The table spindle of a welding positioner runs in an upright tube that hangs from a deck. The tube must be braced sideways against the head's side plate.

Datum: the spindle's axis and the deck's underside.

- The tube is 150 mm in diameter and reaches 124 mm below the deck.
- The side plate's inner face is 250 mm from the axis.
- Fillet welds join the deck to the tube and to the side plate, up to 8 mm in leg. They run through the corners where the brace would meet the deck.
- A round insulator, 66 mm in diameter and 8 mm deep, hangs from the deck 145 mm out and 40 mm in front of the axis. It must not be touched.
- An off-centre load tips the tube toward the side plate with up to 600 Nm.
- All pieces are of weldable steel. 40 a year.

A flat plate in the plane of the tipping moment is the stiffest brace for its weight. It fills the 175 mm between tube and side plate and is 109 mm deep, nearly the whole length of the tube, so the welds have a long lever.

The insulator limits the thickness: its edge comes within 7 mm of the plane through the spindle's axis. A plate 10 mm thick, centred on that plane, leaves 2 mm. At the tube the corner cut described below leaves 97 mm of its depth. If it took all 600 Nm alone, bending there would be 600,000 / (10 x 97² / 6) = 38 MPa, which is small for S355.

Both upper corners are cut off by 12 mm, so that the deck's fillet welds run through without a break. The end at the tube stays straight: over 10 mm the tube's curve opens a gap of less than 0.2 mm, which the weld fills.

The plate is laser-cut, and painted with the head.

The model, in CadQuery:

```python
"""Far rib, the brace between tube and side plate.

The origin is its lower corner at the tube, 75 mm out from the spindle's axis and 109 mm below the deck's underside.
x runs out to the side plate, y up to the deck, and z forward through the thickness, from 5 mm behind the axis.
"""

import cadquery as cq

HEAD_T, HEAD_NEAR = 15, -205
HEAD_FAR = 265
DECK_T, DECK_TOP = 20, 74
DECK_Z = DECK_TOP - DECK_T
RIB_T = 10
RIB_Z = -55
QUILL_D = 150
RIB_LS = {-1: -HEAD_NEAR - HEAD_T - QUILL_D / 2, 1: HEAD_FAR - HEAD_T - QUILL_D / 2}
RIB_SNIPE = 12
length = RIB_LS[1]

result = (
    cq.Workplane("XY")
    .box(length, DECK_Z - RIB_Z, RIB_T, centered=False)
    .edges("|Z and >Y")
    .chamfer(RIB_SNIPE)
)
```
